Two flat rods run up and down the inside of a tall cabinet door and lock it at top and bottom. Plastic guides keep them in line, and this part carries one guide on the door.
- The door is 1.5 mm stainless sheet, polished outside, where no fastener may show.
- The guide's foot is 28 mm wide and 34 mm high. It has to lie 6.5 mm behind the door's outer face, so that the rod runs level with its lock.
- An M5 screw through the middle of the guide ends 2 mm behind the door's outer face.
- The bend at the door's edge starts 28.5 mm from the screw's axis.
- The rod weighs about 0.3 kg and slides 22 mm at each turn of the handle. The guide only steers it.
- Each machine has four guides, and ten machines are built a year: 40 pieces.

The door's 1.5 mm sheet is too thin for an M5 thread, and a screw from outside would show. So the thread gets a pad of its own, welded inside the door before the face is polished.

The pad is 5 mm thick, which fills the space between the sheet and the guide's foot: 6.5 − 1.5. The screw enters it by 4.5 mm, or 4.5 / 0.8 = 5.6 turns, and stops 0.5 mm short of the door's skin, so it can't press a bump into the polished face.

Its outline is the guide's own 28 × 34 mm, so the plastic foot is backed all over. That also leaves 14.5 mm to the door's bend for the weld. The corners have a 2 mm radius.

It is 304, like the door, so the two weld well and neither rusts. The blanks are laser cut, then drilled and tapped in a jig, which suits 40 a year.

The model, in build123d:

```python
"""Guide pad. y runs inward from the sheet's inner face, which lies 1.5 mm behind the door's outer face; z is up."""

from build123d import *

GUIDE_PAD = 5
X, Y, Z = Vector(1, 0, 0), Vector(0, 1, 0), Vector(0, 0, 1)
ADD, CUT = Mode.ADD, Mode.SUBTRACT
MIDDLE = [(0, 0)]


def across(axis, at):
    return {"x": Plane.YZ.offset(at), "y": Plane.XZ.offset(-at), "z": Plane.XY.offset(at)}[axis]


def pull(sketch, axis, span, mode):
    extrude(sketch.sketch, amount=abs(span[1] - span[0]), dir={"x": X, "y": Y, "z": Z}[axis], mode=mode)


def pads(axis, span, u, v, places=MIDDLE, r=0, mode=ADD):
    """Rectangles u by v with corner radius r, extruded over span."""
    with BuildSketch(across(axis, min(span))) as sketch:
        with Locations(*places):
            RectangleRounded(u, v, r) if r else Rectangle(u, v)
    pull(sketch, axis, span, mode)


def bosses(axis, span, d, places=MIDDLE, bore=0, mode=ADD):
    with BuildSketch(across(axis, min(span))) as sketch:
        with Locations(*places):
            Circle(d / 2)
            if bore:
                Circle(bore / 2, mode=CUT)
    pull(sketch, axis, span, mode)


def holes(axis, span, d, places=MIDDLE):
    bosses(axis, span, d, places, mode=CUT)


with BuildPart() as pad:
    pads("y", (0, GUIDE_PAD), 28, 34, r=2)
    holes("y", (0, GUIDE_PAD), 5)

result = pad.part
```
